- Carries a metal detector's coil on an upright plastic rail; set by hand over at least 85 mm and locked without play. No metal allowed.
- Datum: rail's back face, its middle plane, and the channel's floor with the arm at its lowest.
- Channel: 34 wide from 11 to 23 forward, rear corners bevelled 7.5 at 45°. Mouth: 24 wide, out to the rail's front at 30. A bridge closes the mouth at height 154; the channel behind it continues 21 higher.
- Coil's jaw: tongue 21.4 wide, on a 10.06 hinge pin 65 forward and 37 up. A second such pin, 28 below, runs in a curved slot in the jaw: it holds the jaw level under its load and ends its upward swing at 30°.
- Load: 2 kg centred 271 forward, at 3 g: 59 N.
- Rain and mud. 20 a year.

PA12 is invisible to the coil, and powder printing forms the tee, fork and slanting screw hole in one piece without tooling.

The tee is 80 tall, to spread the 59 × 248 mm = 14.6 N m tipping moment over the rail's lips. Its neck is only 60, so the tee's head runs up behind the bridge and travel is 94 mm.

About 0.3 mm of play each way lets it slide. To remove that play, an M8 nylon screw runs at 45° through the mouth and bears on one rear bevel. It forces the carriage against both lips and one side of the mouth. Its nut drops into a pocket from above.

The fork is 22 wide between 9 mm cheeks. The lower pin takes 59 × 206 / 28 = 434 N, or 2.4 MPa on the cheeks. Pin seats are reamed to 10 for a press fit.

CAD program (build123d, mm):

```python
"""Coil arm. The carriage, with a fork for the jaw; z = 0 is its underside, x = 0 the rail's back face, and forward is -x. NOSE_X, ARM_Z, LOCK_Z, HINGE_X and HINGE_Z count from the vehicle's origin. The slanting lock screw forces the tee against both lips and one side of the rail, which leaves no play."""

import math
from build123d import *

UP = (Align.CENTER, Align.CENTER, Align.MIN)
NOSE_X = -367
CLAMP_HOLE = 8.4
RAIL_DEPTH = 30
MOUTH_W = 24
RAIL_FLOOR = 11
TEE_W, TEE_DEPTH, TEE_H, TEE_LAND, SLIDE_PLAY = 34, 12, 80, 7.5, 0.3
ARM_W, ARM_L, ARM_Z, ARM_GAP, NECK_H = 40, 76, 115, 0.8, 60
ARM_RIDGE, ARM_H, ARM_FRONT_H = 38, 63, 51  # its top slopes down from the ridge to the front
LOCK_Z = 164
LOCK_L = 80
LOCK_NUT_AT = 15
HINGE_X = -432
HINGE_Z = 152
HINGE_SEAT_D = 10
TONGUE_R = 11
FORK_W = 22
LIFT = 30
LIFT_R = 28
M8_FLATS = 13
M8_NUT_H = 6.5
LIPS_MIDDLE = (RAIL_DEPTH + RAIL_FLOOR + TEE_DEPTH) / 2
LOCK_SIDEWAYS = (LIPS_MIDDLE - RAIL_FLOOR + TEE_W / 2 - TEE_LAND) / 2
LOCK_TIP = Plane((LOCK_SIDEWAYS - LIPS_MIDDLE, -LOCK_SIDEWAYS, LOCK_Z - ARM_Z), x_dir=(0, 0, 1), z_dir=(-1, 1, 0))  # in the arm; z runs out through the rail's mouth to the lock screw's head
HINGE_PINS = [(HINGE_X, HINGE_Z), (HINGE_X, HINGE_Z - LIFT_R)]
LIFT_END = (LIFT_R * math.sin(math.radians(LIFT)), -LIFT_R * math.cos(math.radians(LIFT)))


def tee_section(play):
    """The rail's channel, or with play the carriage that runs in it. The lock screw bears on the land in a rear corner."""
    back, lips, wing, neck, front = -RAIL_FLOOR - play, play - RAIL_FLOOR - TEE_DEPTH, TEE_W / 2 - 2 * play, MOUTH_W / 2 - play, -RAIL_DEPTH - 2
    half = [(back, wing - TEE_LAND), (back - TEE_LAND, wing), (lips, wing), (lips, neck), (front, neck)]
    with BuildSketch() as tee:
        Polygon(*half, *[(x, -y) for x, y in reversed(half)], align=None)
    return tee.sketch


def nut_pocket():
    with BuildSketch() as pocket:
        RegularPolygon((M8_FLATS + SLIDE_PLAY) / 2, 6, major_radius=False)
    return pocket.sketch


def tongue_outline(radius, *corners):
    """Round the hinge and the far end of the jaw's slot, and on through further corners."""
    with BuildSketch() as outline:
        Polygon(*corners, LIFT_END, (0, 0), align=None)
        offset(amount=radius)
    return outline.sketch


back, hinge, lips = -RAIL_DEPTH - ARM_GAP, (HINGE_X - NOSE_X, HINGE_Z - ARM_Z), RAIL_FLOOR + TEE_DEPTH
with BuildPart() as arm:
    with BuildSketch(Plane.XZ):
        Polygon((back, 0), (back, NECK_H), (-ARM_RIDGE, ARM_H), (-ARM_L, ARM_FRONT_H), (-ARM_L, 0), align=None)
    extrude(amount=ARM_W / 2, both=True)
    chamfer(arm.edges().filter_by(lambda edge: abs(edge.center().Y) > 1 and edge.center().X < back - 1), 1)
    with BuildSketch() as tee, Locations((-SLIDE_PLAY, SLIDE_PLAY)):
        add(tee_section(SLIDE_PLAY))
    extrude(amount=NECK_H)
    with BuildSketch():  # its head stands above the neck
        add(tee.sketch)
        split(bisect_by=Plane.YZ.offset(-lips))
    extrude(amount=TEE_H)
    with BuildSketch(Plane.XZ), Locations(hinge):
        add(tongue_outline(TONGUE_R + 0.5, (-ARM_L, 0), (-ARM_L, -ARM_H), (LIFT_END[0], -ARM_H)))
    extrude(amount=FORK_W / 2, both=True, mode=Mode.SUBTRACT)
    with Locations(*[Plane.XZ.shift_origin((x - NOSE_X, 0, z - ARM_Z)) for x, z in HINGE_PINS]):
        Hole(HINGE_SEAT_D / 2)
    with Locations(LOCK_TIP):
        Cylinder(CLAMP_HOLE / 2, LOCK_L, align=UP, mode=Mode.SUBTRACT)
    with BuildSketch(LOCK_TIP.offset(LOCK_NUT_AT + M8_NUT_H)):  # the lock screw's nut drops in from above
        add(nut_pocket())
        Rectangle(TEE_H, M8_FLATS + SLIDE_PLAY, align=(Align.MIN, Align.CENTER))
    extrude(amount=-M8_NUT_H - SLIDE_PLAY, mode=Mode.SUBTRACT)

result = arm.part
```
